We need the front half of a 60 mm flying astronaut; everything inside stacks on it. Sizes in mm from seam, centreline (x, right positive, seen from the front) and soles (z).

- Main board, 0.8 thick: front face 8.5 ahead; centreline holes 3.4 at z 25.6 and 49.2, 2.4 at z 11.6.
- Rotor frame behind it: bores 3.3, narrowing 1 in 57; ends 9.2 behind at z 25.6, 7.3 at z 49.2.
- Port board, 9.2 to 10 behind: holes 3.1 at z 25.6, 1.4 at z 11.6.
- Rear half: sockets 1.4 at (-18.7, 14.2) and (21.1, 29.4); on the centreline 1.3 at z 11.6, and 3.0 at z 25.6 and 49.2, ending 10.9 and 8.2 behind.
- Screws 1.4 x 6: heads seat 11.9 behind at z 25.6, 9.2 at z 49.2.
- Lithium polymer cell 17 x 14 x 6, edges rounded 1.5: centre (-2.5, 40.1), back 10 ahead.
- Visor: ellipse 32.8 x 21.6, z 41.
- Chest lamp 5: (-3.3, 17.6).
- Trim pegs 1.4: (4.2, 15.6), (4.2, 19.6), (0, 56.1).
- Sole sensors 4: x ±8.2.
- Crown lamps 3 x 2: x ±4.8, centres 1.2 ahead.

The 27 g toy falls 750 mm. Yearly: 300,000.

The shell is both the face and the chassis, so one moulding should locate the whole stack. I choose white ABS, injection moulded and drawn off to the front. It is tough and takes cement for the trim. Walls are 0.9 mm to save weight.

Two posts, 3.2 mm at the main board, taper by the draft and pass through boards and frame. Ribs 4.8 mm wide stand out beside them and carry the board. Each post has a pilot hole of about 1.1 mm, 5.5 mm deep, for a self-tapping screw from behind. A slimmer third post backs both boards near the hips, and small pegs in the gloves align the arms.

The visor lies on a 1.1 mm ledge inside a rounded bead, which hides its edge. Behind it, three notched ribs form a 17.2 x 14.2 mm cradle, so the cell needs no holder of its own. A plain oval window would foul one corner: at (-10.3, 33.8) the cell reaches 15.5 mm ahead, but the window's inner edge would begin at 15.2 mm and press 0.3 mm into its foil. So I widen the window by 0.6 mm at that corner, over a length of 2.8 mm. Its edge lies 0.1 mm outside the cell's outline, the wall keeps its 0.9 mm, and 0.5 mm of ledge stays under the visor. Openings for sensors and crown lamps lie at the seam, where they need no side cores.

The model, in FreeCAD:

```python
"""Front shell. It carries the cell's cradle, and the posts on which boards, frame and rear shell are stacked."""

import FreeCAD as App
import Part
from FreeCAD import Vector
from math import copysign, cos, pi, radians, sin, sqrt, tan

STRUT_Y = 4.8
LEFT, RIGHT = -1, 1
DRAFT = 1
PLAY = 0.2
CLOSE = 0.1
CEMENT = 0.05
LEAD_IN = 0.3
WALL = 0.9  # the thinnest ABS wall that fills
INSIDE = 8  # a depth inside the figure from which features are drawn out through its wall
FULLNESS = 2.15  # of the ovals; 2 is an ellipse
HELMET_R, HELMET_H, HELMET_Z = 20.5, 18.6, 40.7
BAND_RISE, BAND_HALF, BAND_TAPER, BAND_Z = 0.5, 11.4, 5, 50
COLLAR, BELT = (16.2, 25.6, 5), (16.8, 10.4, 3.2)  # radius, level, height
TORSO = ((15.3, 10.4), (13.5, 26))  # radius and level, below and above
HIP_R, HIP_H, HIP_Z = 15.5, 4.2, 10
SEAM_RISE = 0.35
BIB, CROTCH = ((11.4, 11), (13.7, 24)), ((7.3, 5), (5, 9.6))  # half width and level, below and above
EAR, EAR_EDGE = ((6.6, 16.5), (6.4, 20.6), (4, 23), (0, 23.3)), 1.4  # radius and distance from the centre at root, rim, cap and tip
ARMS = (((-14.2, 23.4), 206, 6.8, 2.3, 3, 3.5), ((13.9, 21.1), 41, 7.6, 3.1, 3.2, 3.7))  # shoulder, angle from upright, sleeve length, radii at shoulder, wrist and glove
GLOVE_L = 3.4
BOOT_X, BOOT_TOE = 9.5, 13
BOOT_R, WELT_R = 6.5, 2.2
LEG = ((6, 4.6), (5, 6.8), (4.6, 10.5))  # radius, level
TREAD_W, TREAD_L = 1.5, 7.6  # a level strip under each drafted sole, to front and rear of the seam
VISOR_A, VISOR_B, VISOR_Z, VISOR_T = 16.4, 10.8, 41, 1
BEAD_R, BEAD_GAP, BEAD_PROUD = 1, 0.15, 0.2
LEDGE, TONGUE_D = 1.1, 6  # round the window behind the visor, and under the upper post
CREST_AT = (-10.4, 57.7)
CREST_TILT = 26
PEG_D, CREST_PEG = 1.4, -2.6
PANEL_Z = 17.6
PANEL_PEGS = ((4.2, 19.6), (4.2, 15.6))
LAMP_X = -3.3
LAMP_D = 5
RAIL_T = {LEFT: 5, RIGHT: 3}
BOARD_T, BOARD_Y, PORT_Y = 0.8, -8.5, 9.2
EYE_X = 8.2
GLOW_SIZE = (3, 2, 4)
GLOW_X = 4.8
GLOW_Y = -1.2
GLOW_TOP = 59.1
SLEEVE_D = 4
CELL_SIZE = (17, 14, 6)
CELL_R = 1.5
CELL_AT = (2.5, 40.1)
PAD_GAP = 1.5
CRADLE_Y, CRADLE_PITCH, CRADLE_Z = -12.5, 8, (30.8, 50.8)  # the cradle's rim, and its two upright ribs
POSTS = ((COLLAR[1], PORT_Y, PORT_Y + BOARD_T), (49.2, STRUT_Y + RAIL_T[LEFT] / 2, STRUT_Y + RAIL_T[LEFT] / 2))  # level, back of the frame's boss, seat of the rear shell
POSTS_Z = [z for z, *_ in POSTS]
POST_D, POST_RIB, POST_OVER, PILOT_D = 3.2, 4.8, 0.6, 1.1
STEADY_Z, STEADY_D = 11.6, 2.2
SCREW_L = 6
TIP_GAP = 0.3  # over the post, so that the screw clamps frame and boards
WELL_FLOOR = POST_OVER + TIP_GAP + 1
GLOVE_BOSS, GLOVE_PEG_L = 2.8, 1.4
CREST_PLACE = App.Placement(Vector(0, *CREST_AT), App.Rotation(Vector(1, 0, 0), CREST_TILT))
SLOPE = tan(radians(DRAFT))
ORIGIN, UP = Vector(0, 0, 0), Vector(0, 0, 1)


def mirrored(half):
    """A symmetric outline from the points of its right half."""
    return [*half, *[(-x, z) for x, z in reversed(half) if x]]


def polygon(points):
    """A face in the seam plane."""
    corners = [Vector(x, 0, z) for x, z in points]
    return Part.Face(Part.makePolygon(corners + corners[:1]))


def rounded(points, radii):
    """A face in the seam plane, with a radius at each corner."""
    points = [Vector(x, 0, z) for x, z in points]
    corners = []
    for i, (p, r) in enumerate(zip(points, radii)):
        a = (points[i - 1] - p).normalize()
        b = (points[(i + 1) % len(points)] - p).normalize()
        half = a.getAngle(b) / 2
        reach = r / tan(half)
        middle = p + (a + b).normalize() * (r / sin(half) - r)
        corners.append((p + a * reach, middle, p + b * reach, r))
    edges = []
    for i, (start, middle, end, r) in enumerate(corners):
        edges.append(Part.makeLine(corners[i - 1][2], start))
        if r:
            edges.append(Part.Arc(start, middle, end).toShape())
    return Part.Face(Part.Wire(edges))


def merged(faces):
    """One outline from overlapping faces in the seam plane."""
    slabs = [face.extrude(Vector(0, 1, 0)) for face in faces]
    slab = slabs[0].multiFuse(slabs[1:]).removeSplitter()
    outline = [face for face in slab.Faces if face.CenterOfMass.y < 0.1][0]
    return Part.Face(outline.OuterWire)


def rod(x, z, y0, y1, d0, d1):
    """A round plug along y."""
    plug = Part.makeCone(d0 / 2, d1 / 2, abs(y1 - y0))
    plug.Placement = App.Placement(Vector(x, y0, z), App.Rotation(Vector(1, 0, 0), -90 if y1 > y0 else 90))
    return plug


def block(x, z, width, height, y0, y1, taper):
    """A rectangular plug along y that widens from y0 to y1."""
    growth = abs(y1 - y0) * tan(radians(taper))
    a, b = (0, growth) if y1 > y0 else (growth, 0)
    w, h = width / 2, height / 2
    return Part.makeWedge(x - w - a, min(y0, y1), z - h - a, z - h - b, x - w - b,
                          x + w + a, max(y0, y1), z + h + a, z + h + b, x + w + b)


def bore(x, z, d):
    """A round opening, from the inside out."""
    return Part.makeCylinder(d / 2, HELMET_R, Vector(x, -INSIDE - HELMET_R, z), Vector(0, 1, 0))


def visor_plug(rise):
    """The visor's ellipse, grown by rise and drawn from the inside out."""
    centre = Vector(0, -INSIDE, VISOR_Z)
    rim = Part.Ellipse(centre + Vector(VISOR_A + rise, 0, 0), centre + Vector(0, 0, VISOR_B + rise), centre)
    return Part.Face(Part.Wire(rim.toShape())).extrude(Vector(0, -HELMET_R, 0))


def post_d(y, d=POST_D):
    """A post's diameter at depth y: it tapers from d at the main board."""
    return d - (y - BOARD_Y) * SLOPE


def oval(r, h, z):
    """Half of a full oval, from pole to pole."""
    turns = [radians(a) for a in range(-90, 91, 15)]
    points = [Vector(r * abs(cos(t)) ** (2 / FULLNESS), 0, z + h * copysign(abs(sin(t)) ** (2 / FULLNESS), t)) for t in turns]
    curve = Part.BSplineCurve()
    curve.interpolate(Points=points, InitialTangent=Vector(1, 0, 0), FinalTangent=Vector(-1, 0, 0))
    return Part.Face(Part.Wire([curve.toShape(), Part.makeLine(points[-1], points[0])]))


def hoop(r, z, h, wall):
    """Half section of the collar or the belt: a round edge between faces that open by 10 degrees."""
    centre, edge, opening = r - h / 2, h / 2 - wall, radians(10)
    x, dz = centre + edge * sin(opening), edge * cos(opening)
    upper, lower = Vector(x, 0, z + dz), Vector(x, 0, z - dz)
    sides = Part.makePolygon([upper, Vector(0, 0, z + dz + x * tan(opening)), Vector(0, 0, z - dz - x * tan(opening)), lower])
    return Part.Face(Part.Wire(sides.Edges + [Part.Arc(lower, Vector(r - wall, 0, z), upper).toShape()]))


def helmet_front(x, z, rise=0):
    """The y of the helmet's face."""
    r = (HELMET_R + rise) * (1 - abs((z - HELMET_Z) / (HELMET_H + rise)) ** FULLNESS) ** (1 / FULLNESS)
    return -sqrt(r * r - x * x)


def dome(rise):
    """The helmet's whole oval, grown by rise."""
    half = oval(HELMET_R + rise, HELMET_H + rise, HELMET_Z)
    return half.rotated(ORIGIN, UP, 90).revolve(ORIGIN, UP, 360)


def torso(rise):
    (r0, z0), (r1, z1) = TORSO
    return Part.makeCone(r0 + rise, r1 + rise, z1 - z0, Vector(0, 0, z0))


def front_half(outline):
    """An outline in the seam plane, turned half round the z axis toward the front."""
    return outline.revolve(ORIGIN, Vector(0, 0, -1), 180)


def trunk(wall):
    (r0, z0), (r1, z1) = TORSO
    return front_half(merged([
        oval(HELMET_R - wall, HELMET_H - wall, HELMET_Z),
        hoop(*COLLAR, wall),
        polygon([(0, z0), (r0 - wall, z0), (r1 - wall, z1), (0, z1)]),
        hoop(*BELT, wall),
        oval(HIP_R - 1.3 * wall, HIP_H - wall, HIP_Z),
    ]))


def ear(side, wall):
    root, rim, cap, tip = EAR
    edge = EAR_EDGE - wall
    outline = rounded(
        [(0, root[1]), (root[0] - wall, root[1]), (rim[0] - wall, rim[1] - 0.4 * wall), (cap[0] - 0.4 * wall, cap[1] - wall), (0, tip[1] - wall)],
        [0, 0, edge, edge, 0])
    return front_half(outline).rotated(ORIGIN, Vector(0, 1, 0), side * 90).translated(Vector(0, 0, HELMET_Z))


def arm(sizes, wall):
    """A sleeve with a round shoulder, and a mitten."""
    (x, z), angle, sleeve, shoulder, wrist, glove = sizes
    palm = sleeve + GLOVE_L
    r, hand, tip = shoulder - wall, glove - wall, palm + 0.9 * glove - wall
    bottom, top = Vector(0, 0, -r), Vector(0, 0, tip)
    side = [Vector(r, 0, 0), Vector(wrist - wall, 0, sleeve + wall), Vector(hand, 0, sleeve + wall + 0.1), Vector(hand, 0, palm)]
    outline = Part.Face(Part.Wire([
        Part.Arc(bottom, Vector(r * sqrt(0.5), 0, -r * sqrt(0.5)), side[0]).toShape(),
        *Part.makePolygon(side).Edges,
        Part.Ellipse(side[-1], top, Vector(0, 0, palm)).toShape(0, pi / 2),
        Part.makeLine(top, bottom),
    ]))
    return front_half(outline).rotated(ORIGIN, Vector(0, 1, 0), angle).translated(Vector(x, 0, z))


def palms():
    return [(x + (sleeve + GLOVE_L) * sin(radians(a)), z + (sleeve + GLOVE_L) * cos(radians(a))) for (x, z), a, sleeve, *_ in ARMS]


def boot(length, wall):
    """Half a boot: a round form drawn out to its length. The sole rises from the seam by the draft."""
    x, r = BOOT_R - WELT_R, WELT_R - wall
    sole, side = Vector(x, 0, wall), Vector(x + r, 0, WELT_R)
    welt = Part.Arc(sole, Vector(x + r * sqrt(0.5), 0, WELT_R - r * sqrt(0.5)), side)
    points = [side, *[Vector(leg - 1.1 * wall, 0, z) for leg, z in LEG]]
    upper = Part.BSplineCurve()
    upper.interpolate(Points=points, InitialTangent=UP, FinalTangent=UP)
    inner = Part.makePolygon([points[-1], Vector(0, 0, LEG[-1][1]), Vector(0, 0, wall), sole])
    outline = Part.Face(Part.Wire([welt.toShape(), upper.toShape(), *inner.Edges]))
    form = outline.rotated(ORIGIN, UP, 90).revolve(ORIGIN, UP, 360)
    stretch = (length - 1.3 * wall) / (BOOT_R - wall)
    drawn = form.transformGeometry(App.Matrix(1, 0, 0, 0, 0, stretch, 0, 0, 0, -stretch * SLOPE, 1, 0, 0, 0, 0, 1))
    return drawn.common(Part.makeBox(40, 40, 40, Vector(-20, -40, -10)))


def band(wall):
    """The raised strip over the crown."""
    half, far = BAND_HALF - wall, HELMET_R
    outline = mirrored([(half, 0), (half - far * tan(radians(BAND_TAPER)), -far)])
    corners = [Vector(x, y, BAND_Z + 5 * wall) for x, y in outline]
    strip = Part.Face(Part.makePolygon(corners + corners[:1])).extrude(Vector(0, 0, HELMET_H))
    return strip.common(dome(BAND_RISE - wall))


def figure(wall, crown):
    """The front half of the figure as one solid, with its crown strip; with a wall, the room inside it."""
    parts = [crown]
    for hand in (LEFT, RIGHT):
        parts.append(ear(hand, wall))
        parts.append(boot(BOOT_TOE, wall).translated(Vector(hand * BOOT_X, 0, 0)))
    for sizes in ARMS:
        parts.append(arm(sizes, wall))
    return trunk(wall).multiFuse(parts).removeSplitter()


def bead():
    """The rounded frame that runs round the visor."""
    sections, skirt = [], INSIDE
    for t in (radians(a) for a in range(0, 360, 15)):
        x, z = VISOR_A * cos(t), VISOR_Z + VISOR_B * sin(t)
        out = Vector(VISOR_B * cos(t), 0, VISOR_A * sin(t)).normalize()
        centre = Vector(x, helmet_front(x, z, VISOR_T) + BEAD_R - BEAD_PROUD, z) + out * (BEAD_R + BEAD_GAP)
        outline = ((BEAD_R, 0), (BEAD_R + skirt * 4 * SLOPE, skirt), (-BEAD_R - skirt * SLOPE, skirt), (-BEAD_R, 0))
        corners = [centre + out * u + Vector(0, v, 0) for u, v in outline]
        arc = Part.Arc(corners[-1], centre - Vector(0, BEAD_R, 0), corners[0])
        sections.append(Part.Wire(Part.makePolygon(corners).Edges + [arc.toShape()]))
    return Part.makeLoft(sections, True, False, True, 8)


def patch(outline, surface):
    """A seamed patch of the suit: what a surface holds within an outline seen from the front."""
    return polygon(mirrored(outline)).extrude(Vector(0, -HELMET_R, 0)).common(surface)


def hips(rise):
    return oval(HIP_R + rise, HIP_H + rise, HIP_Z).revolve(ORIGIN, UP, 360)


def notches():
    """Openings at the seam: the sensors and the crown lamps."""
    openings = []
    width, depth = GLOW_SIZE[0] + 2 * PLAY, GLOW_SIZE[1] - 2 * GLOW_Y + 2 * PLAY
    for hand in (LEFT, RIGHT):
        openings.append(Part.makeCylinder(SLEEVE_D / 2 + CEMENT, 3, Vector(hand * EYE_X, 0, -1)))
        lamp = Part.makeBox(width, depth, 6, Vector(hand * GLOW_X - width / 2, -depth / 2, GLOW_TOP - GLOW_SIZE[2]))
        openings.append(lamp.makeFillet(0.3, [e for e in lamp.Edges if e.BoundBox.ZLength > 1]))
    return openings


def treads():
    """The figure stands level on these. It is launched from the hand, but a soft start on a table doesn't tip it."""
    return [Part.makeBox(TREAD_W, TREAD_L, WALL - CLOSE, Vector(hand * BOOT_X - TREAD_W / 2, -TREAD_L, 0)) for hand in (LEFT, RIGHT)]


def cradle():
    """Three notched ribs behind the visor that hold the cell on five sides."""
    (length, width, thickness), (u, z), (low, high) = CELL_SIZE, CELL_AT, CRADLE_Z
    end = CRADLE_Y - INSIDE
    uprights = [block(-u + hand * CRADLE_PITCH / 2, (low + high) / 2, WALL, high - low, CRADLE_Y, end, 0.6 * DRAFT) for hand in (LEFT, RIGHT)]
    ribs = block(0, z, 2 * VISOR_A, WALL, CRADLE_Y, end, 0.6 * DRAFT).multiFuse(uprights).removeSplitter()
    floor = BOARD_Y - PAD_GAP - thickness
    cell = block(-u, z, length + PLAY, width + PLAY, floor, floor + thickness, 3 * DRAFT)
    return ribs.common(dome(-PLAY)).cut(cell)


room = figure(WALL, band(WALL))
for z, d in (*[(z, POST_D) for z in POSTS_Z], (STEADY_Z, STEADY_D)):  # posts, with ribs that carry the board
    room = room.cut(rod(0, z, BOARD_Y, -HELMET_R, d, post_d(-HELMET_R, d)))
    room = room.cut(block(0, z, POST_RIB, WALL, BOARD_Y, BOARD_Y - HELMET_R, 0.6 * DRAFT))
for x, z in palms():
    room = room.cut(rod(x, z, 1, -5, GLOVE_BOSS, GLOVE_BOSS + 0.2))

seat = visor_plug(BEAD_R)  # the crown strip ends at the bead
part = figure(0, band(0).cut(seat))
part = part.multiFuse([bead(), patch(BIB, torso(SEAM_RISE)), patch(CROTCH, hips(SEAM_RISE)), *treads()])
part = part.removeSplitter()
part = part.cut(room)
for notch in notches():
    part = part.cut(notch)

cell_w, cell_h = CELL_SIZE[0] + PLAY, CELL_SIZE[1] + PLAY
corner = Part.makeBox(cell_w, HELMET_R, cell_h, Vector(-CELL_AT[0] - cell_w / 2, -INSIDE - HELMET_R, CELL_AT[1] - cell_h / 2))
corner = corner.makeFillet(CELL_R, [e for e in corner.Edges if e.BoundBox.YLength > HELMET_R / 2])
window = visor_plug(-LEDGE).fuse(corner)  # widens the window at the cell's lower corner
window = window.cut(bore(0, POSTS_Z[1], TONGUE_D))
part = part.cut(window)
part = part.fuse(cradle())

part = part.cut(bore(LAMP_X, PANEL_Z, LAMP_D + PLAY))
for x, z in PANEL_PEGS:
    part = part.cut(bore(x, z, PEG_D + PLAY))
crest_z = CREST_PLACE.multVec(Vector(0, CREST_PEG, -0.5)).z
part = part.cut(Part.makeBox(PEG_D + PLAY, HELMET_R, 1.8, Vector(-(PEG_D + PLAY) / 2, -INSIDE - HELMET_R, crest_z - 0.9)))

for z, _, back in POSTS:  # spigots that locate boards, frame and rear shell
    tip = back + POST_OVER
    spigot = rod(0, z, BOARD_Y, tip - LEAD_IN, POST_D, post_d(tip))
    spigot = spigot.fuse(rod(0, z, tip - LEAD_IN, tip, post_d(tip), post_d(tip) - 2 * LEAD_IN))
    spigot = spigot.cut(rod(0, z, tip, back + WELL_FLOOR - SCREW_L - 0.8, PILOT_D + 0.05, PILOT_D - 0.05))
    part = part.fuse(spigot)
part = part.fuse(rod(0, STEADY_Z, BOARD_Y, PORT_Y, STEADY_D, post_d(PORT_Y, STEADY_D)))
part = part.fuse(rod(0, STEADY_Z, PORT_Y, PORT_Y + BOARD_T + GLOVE_PEG_L, PEG_D - 0.1, PEG_D - 0.4))
for x, z in palms():
    part = part.fuse(rod(x, z, 0, GLOVE_PEG_L, PEG_D - 0.2, PEG_D - 0.4))

result = part.removeSplitter()
Part.show(result)
```
